Where an oven's front sheets meet above the door opening they leave square corners, 149 mm out and up from the chamber's axis, and fibre board shows between them and the chamber's rounded mouth. A cover, hidden by the shut door up to 189 mm above the axis, must continue the opening's outline there, a 298 mm square with 38 mm corners, and stand wiping and solvent vapour at about 60 °C. It is held by six of the chamber's 5 mm shoulder screws, at ±36 and ±108 mm, 157 mm up, and at ±157 mm, 108 mm up, which shift 0.5 mm with heat and leave 1.8 mm in front of the sheet for the cover and a wave washer 0.8 mm high as fitted; a hinge leaf fills the right side from 175.6 mm outward, up to 165 mm high. Four hundred are made each year.

What has to be hidden is a gap at each upper corner: between a square corner and a 38 mm radius it measures 38 × 0.414 = 16 mm on the diagonal. A flat plate with the rounded outline cut into its lower edge closes both.

I laser-cut it from bright 304 stainless and passivate it. Bare metal has no coating to chip or soften at the mouth, where vapour comes out and people wipe.

It is 1 mm thick, which is what the screws' shoulders leave once the wave washer has its 0.8 mm. The six holes are 7 mm, so the screws can move 0.5 mm with the chamber and still have room for scatter.

The plate is 364 mm wide and stands 40 mm above the opening, up to the door's top edge. Its two ends reach down to 100 mm above the axis to take in the lower pair of screws. A notch on the right passes the hinge leaf with 1 mm to spare. The top corners are cut off at 12 mm.

The model, in OpenSCAD:

```openscad
// Brow plate.

$fn = 96;

OPENING = 149;
BROW_W = 364;
BROW_FROM = 100;
BROW_TO = 189;
BROW_T = 1;
BROW_CORNER = 12;
RIM_SCREW_AT = 157;
RIM_SCREW_ROW = [for (i = [0:3]) 72 * (i - 1.5)];
RIM_SCREWS = [for (s = [-1, 1], u = RIM_SCREW_ROW, p = [[u, s * RIM_SCREW_AT], [s * RIM_SCREW_AT, u]]) p];
RIM_HOLE = 7;  // under a wave washer; takes up the hot chamber's growth and the scatter of the four welded panels
BORE = 286;
BORE_R = 32;
DOOR_W = 380;
HINGE_L = 330;
PIN_D = 8;
FIXED_LEAF_W = 21;
DOOR_LEAF_T = 2.5;
DOOR_LEAF_R = PIN_D / 2 + 0.15;
PIN_X = DOOR_W / 2 + DOOR_LEAF_T + DOOR_LEAF_R;


module holes(places, d) {
    for (p = places)
        translate(p) circle(d = d);
}

module chamber_outline(grow) {
    offset(r = BORE_R + grow)
        square(BORE - 2 * BORE_R, center = true);
}

module brow_outline() {
    polygon([
        [-BROW_W / 2, BROW_FROM],
        [BROW_W / 2, BROW_FROM],
        [BROW_W / 2, BROW_TO - BROW_CORNER],
        [BROW_W / 2 - BROW_CORNER, BROW_TO],
        [-BROW_W / 2 + BROW_CORNER, BROW_TO],
        [-BROW_W / 2, BROW_TO - BROW_CORNER]
    ]);
}

module brow() {
    linear_extrude(BROW_T)
        difference() {
            brow_outline();
            translate([PIN_X - FIXED_LEAF_W - 1, -(HINGE_L + 2) / 2])
                square([FIXED_LEAF_W, HINGE_L + 2]);  // clears the hinge
            chamber_outline(OPENING - BORE / 2);
            holes([for (p = RIM_SCREWS) if (p[1] > BROW_FROM) p], RIM_HOLE);
        }
}

brow();
```
